Litter is swept up over a stainless wire mesh by rubber fins, and at three places the mesh must be held down on a liner 25 mm wide, which lies on a cross bar. From the middle of the bar, M5 screws pass through mesh openings at 84 and 240 mm to each side, and plastic side walls stand at 314 mm. Flat litter such as film and bottle caps arrives from one side only and mustn't catch. The sieve shakes at 30 Hz in wet, salty sand. The yearly need is 120 pieces.

Whatever holds the mesh also stands in the litter's way, so it has to be thin and hard. I choose 2 mm stainless 316, the same metal as the mesh, so salt water sets up no galvanic corrosion between them. Salt that stays in the crevices under the strip can still pit both, so the sieve has to be rinsed with fresh water after work. Sand wears it slowly.

The strip is 25 mm wide, as wide as the liner below, so it clamps the wires only where they are supported. It is 624 mm long and ends 2 mm short of each side wall. Four 6 mm holes leave the M5 screws some play, because they have to find the mesh openings.

The leading edge is ground to a 15 degree bevel, 5.2 mm long. That leaves a step of only 0.6 mm for film to meet. A thinner edge would be sharp to the hand when the mesh is cleaned. The outline and holes are laser-cut. Cutting and grinding leave sharp edges, which can cut the hand that cleans the mesh, so all the upper edges are then broken by 0.3 mm. At the leading edge this slants the upper half of the 0.6 mm step and leaves the lower half upright. The break isn't modelled; a note on the workshop drawing asks for it.

The part in build123d (millimetres):

```python
"""Clamp strip."""

import math
from build123d import *

THIN = 2
CLEAR = {3: 3.4, 4: 4.5, 5: 5.5, 6: 6.6, 8: 9, 10: 11, 12: 12.5}  # clearance holes
ARM_W = 434
MESH_TUBE = (25, 25, 3)
MESH_SCREWS = (-240, -84, 84, 240)
STRIP_BEVEL, STRIP_LAND = 15, 0.6  # flat litter slides over the clamp strips
EDGE_BREAK = 0.3  # on all upper edges, which a hand meets; it is not drawn
WALL = [(84, 432), (304, 314), (776, 314), (776, 334), (309, 334), (166, 418), (134, 418), (126, 432)]


def tan(angle):
    return math.tan(math.radians(angle))


CUT = Mode.SUBTRACT


def mesh_strip(width, half_length, holes, thickness, off=0):
    """A strip along y that lies over or under the mesh."""
    with BuildPart() as strip:
        with BuildSketch():
            RectangleRounded(width, 2 * half_length, 2)
            with Locations(*((off, y) for y in holes)):
                Circle(CLEAR[5] / 2 + 0.25, mode=CUT)
        extrude(amount=thickness)
    return strip.part


CLAMP_W = WALL[1][1] - 2


def clamp_blank():
    return mesh_strip(MESH_TUBE[0], CLAMP_W, MESH_SCREWS, THIN)


front = -MESH_TUBE[0] / 2
with BuildPart() as strip:
    add(clamp_blank())
    with BuildSketch(Plane.XZ):
        Polygon((front, STRIP_LAND), (front + (THIN - STRIP_LAND) / tan(STRIP_BEVEL), THIN), (front, THIN), align=None)
    extrude(amount=ARM_W, both=True, mode=CUT)

result = strip.part
```
